At the end of a robot arm's shoulder, a round opening gives access to the joint's circuit board. It needs a cover that a user takes off by hand, without tools.

- The opening lies across two half shells that meet on a line through its centre. Their end face is flat and 89 mm across.
- An inward lip, 3.5 mm thick, starts at that face and leaves a bore of 73 mm. Behind it there is at least 8 mm of free depth near the edge.
- A foam tape 2.5 mm wide and 1.5 mm thick is available to stop rattling; it works best squeezed by a third.
- The cover should continue the shell's round form and stand out no more than 30 mm.
- Loads: knocks and handling only.
- Indoor use. Four on each robot, 200 a year.

A snap fit does without tools, and at 200 a year printing in PA12 does without a mould. Nylon also bends repeatedly without cracking, which the snaps need.

The cap is a dome 24 mm high with a wall of about 2.5 mm. Four fingers, each 24 degrees wide and 1.6 mm thick, reach through the lip. They stand at 45 degrees to the line where the shells meet, so none lands on the joint. Each barb stands 0.8 mm beyond the lip's bore. Its back leans 45 degrees, so a firm pull slides it out again, and a tapered tip leads it in. Each finger is 15 mm wide and about 13 mm long, and takes some 10 N to bend by 0.8 mm. With friction of 0.3 on the leaning back that makes 19 N of pull, or about 75 N for all four.

The barbs alone would rattle. Inside the rim a ledge holds the foam 1 mm above the shells' face, which squeezes the 1.5 mm tape by a third and draws the barbs up against the lip. The rim itself stops 0.3 mm short of the shells, so the foam carries the cap and the seam stays even.

A plain rim would give a hand no hold for that pull: the smooth dome leans inward by 22 degrees or more, so fingertips slip off it, and no nail enters a 0.3 mm seam. So the rim has a nail notch in line with one of the four snap fingers, 20 mm wide, 2 mm high and 2.5 mm deep, which leaves 1 mm of rim beside the foam. Under the leaning dome, the notch's roof still gives the nail 1.6 mm to catch. Lifted there, the cap tilts about the far side of its rim, some 88 mm away, and its barbs let go one after another. The first takes 19 N at 81 mm from that side, while the two beside it, at 44 mm, are about half bent and take 10 N each. That makes about 28 N at the nail.

The model, in build123d:

```python
"""Shoulder cap."""

from types import SimpleNamespace
from build123d import *

SHOULDER_CAP_AT, SHOULDER_CAP_R, SHOULDER_TIP = 105, 44.5, 129
LIP_WIDTH = 8
LIP_THICK = 3.5
FOAM_GAP = 1
CAP_HOOK = (2.5, 1.6)
CAP_WALL, CAP_SEAM, CAP_RIM = 2.5, 0.3, 3.5      # a joint cap snaps in; foam tape inside its rim holds it against its barbs
CAP_FINGER = SimpleNamespace(count=4, span=24, thick=1.6, play=0.2, barb=0.8, lead_in=3)
CAP_NOTCH = SimpleNamespace(span=26, high=2, deep=2.5)      # in the rim, for a nail, in line with a finger


def turned(points, angle=360):
    """A body of revolution about z through (radius, z) points."""
    return Solid.revolve(Face(Wire.make_polygon([(r, 0, z) for r, z in points])), angle, Axis.Z)


radius = SHOULDER_CAP_R
height = SHOULDER_TIP - SHOULDER_CAP_AT

finger, lip_bore, ledge = CAP_FINGER, radius - LIP_WIDTH, radius - CAP_RIM - CAP_HOOK[0]
outer, crest = lip_bore - finger.play, -LIP_THICK - finger.barb
inner, tip = outer - finger.thick, crest - finger.lead_in
with BuildPart() as cap:
    with BuildSketch(Plane.XZ) as dome:
        with BuildLine():
            Spline((radius, CAP_SEAM), (0.72 * radius, 0.7 * height), (0, height), tangents=((-0.4, 1), (-1, 0)))
            Line((0, height), (0, height - CAP_WALL))
            Spline((0, height - CAP_WALL), (0.64 * radius, 0.67 * height), (ledge, 0.2 * height), tangents=((1, 0), (1, -1.6)))
            Polyline((ledge, 0.2 * height), (ledge, FOAM_GAP), (radius - CAP_RIM, FOAM_GAP), (radius - CAP_RIM, CAP_SEAM), (radius, CAP_SEAM))
        make_face()
    revolve(axis=Axis.Z)
    root = lambda r: (r, dome.sketch.face().intersect(Edge.make_line((r, 0, 0), (r, 0, height))).edge().center().Z)
    with PolarLocations(0, finger.count, 45 - finger.span / 2):
        add(turned([root(inner), (inner, tip), (outer - 0.6, tip), (lip_bore + finger.barb, crest), (outer, finger.play - LIP_THICK), root(outer)], finger.span))
    back, roof = radius - CAP_NOTCH.deep, CAP_SEAM + CAP_NOTCH.high
    add(Rot(0, 0, 45 - CAP_NOTCH.span / 2) * turned([(back, 0), (radius + 1, 0), (radius + 1, roof), (back, roof)], CAP_NOTCH.span), mode=Mode.SUBTRACT)

result = cap.part
```
